- Turns the paper feed shaft of a receipt printer by one text line, 4.2 mm, at each pull of a pawl. The feed roller is 12 mm across.
- Shaft end: 4.94 mm, with a flat 1.9 mm from its axis. Between the bush's flange and the retaining ring there are 4.9 mm.
- The pawl is a spring leaf 4 mm wide. It moves 6 mm along a straight line 5.3 mm from the shaft's axis, from 4.5 mm before the nearest point to 1.5 mm past it.
- A leaf backstop catches the wheel 5.5° short of the furthest push.
- Allow 15 N at the pawl as its solenoid closes.
- Up to 1.5 steps a second, in paper dust, without regular oiling.
- Yearly need: 30,000.

The line pitch fixes the tooth count. Nine teeth give π × 12 / 9 = 4.19 mm; eight would give 4.71 and ten 3.77.

The pawl sweeps atan(4.5/5.3) + atan(1.5/5.3) = 56°. The 40° pitch and 5.5° past the backstop leave about 10° for it to drop behind the next tooth.

Acetal runs dry against steel leaves, and moulding gives the teeth and the flatted bore in one shot. The driving faces are radial and 1.8 mm high, between radii 5.6 and 7.4. The root circle lies 0.3 mm outside the pawl's line, so the leaf bends slightly and stays pressed in. It therefore pushes within 0.5 mm of the root, where a tooth is 1.4 mm thick: 6 × 15 × 0.5 / (4 × 1.4²) = 6 MPa, low for acetal.

The wheel is 4.6 mm wide, which covers the pawl and leaves 0.3 mm of end play.

The model, in OpenSCAD:

```openscad
// Ratchet.

$fn = 96;

FEED_TEETH = 9;
JOURNAL_D = 4.94;
FLAT = 1.9;
HUB_W = 4.6;
RATCHET_R = [5.6, 7.4];

eps = 0.01;

function polar(r, angle) = [r * cos(angle), r * sin(angle)];

// They are driven anticlockwise, and are so many degrees wide at tip and root.
module ratchet_teeth(count, radii, tip, root, z0, z1) {
    points = [
        for (k = [0 : count - 1], p = [[0, 0], [1, 0], [1, tip], [0, root]])
            polar(radii[p[0]], 360 * k / count + p[1])
    ];
    translate([0, 0, z0])
        linear_extrude(z1 - z0)
            polygon(points);
}

module flat_bore(z0, z1) {
    r = JOURNAL_D / 2 + 0.05;
    x = FLAT + 0.04;
    translate([0, 0, z0])
        linear_extrude(z1 - z0)
            difference() {
                circle(r);
                translate([x, -r])
                    square(2 * r);
            }
}

module ratchet() {
    difference() {
        ratchet_teeth(FEED_TEETH, RATCHET_R, 4, 14, 0, HUB_W);
        flat_bore(-eps, HUB_W + eps);
    }
}

ratchet();
```
